A robot arm stands sunk in a round well in a sheet-metal deck. A fabric skirt hangs from the arm over the well's edge. This part keeps rain that runs along the deck from going down the well.

- The deck sheet is 2.5 thick, with a hole 900 across.
- The skirt's hem hangs 4 above the sheet, at a radius of about 465 or more, and turns with the arm. It has to stay outside this part and overlap it.
- The arm's foot is lowered through the well at assembly; its corners reach a radius of 436.
- No load but knocks from the foot as it goes in, and from boots.
- Outdoors; 100 a year.

Water needs a step, and the skirt needs something to hang over. A hoop does both. I roll it from 25 x 3 flat bar in S355, 900 outside, so that it fits the hole in the deck. Its ends meet in one butt joint. Left even 0.8 open from top to bottom, that joint would let rain through, so it is welded shut once the hoop is in its hole: from inside, over the full 25, and ground flush. Stitches 20 long, one every 100, then hold the hoop to the sheet from below, where it stands 2.5 proud and gives them a corner to lie in. Rain would still run down between the stitches, so a bead of polyurethane sealant closes the seam on top, all the way round, between primer and top coat. It is at most 8 wide, as the hem passes 15 from the hoop. A weld all round would seal as well, but 2.8 m of it would warp the sheet. Pressing a raised lip into the deck sheet would need a tool that 100 decks a year don't justify.

Set 2.5 below the sheet, the hoop stands 20 above it, so the hem overlaps it by 16. Inside it measures 894 across, which leaves 11 round the corners of the foot on its way down. The 3 mm wall is a little more than the sheet's own thickness, and takes a knock better than a bare sheet edge.

The part in CadQuery (millimetres):

```python
"""Well collar. z = 0 is its lower edge, 2.5 below the underside of the deck sheet."""

import cadquery as cq

WELL_D = 900
COLLAR_H = 25
COLLAR_T = 3

# its butt joint is welded shut
result = (
    cq.Workplane("XY")
    .circle(WELL_D / 2)
    .circle(WELL_D / 2 - COLLAR_T)
    .extrude(COLLAR_H)
)
```
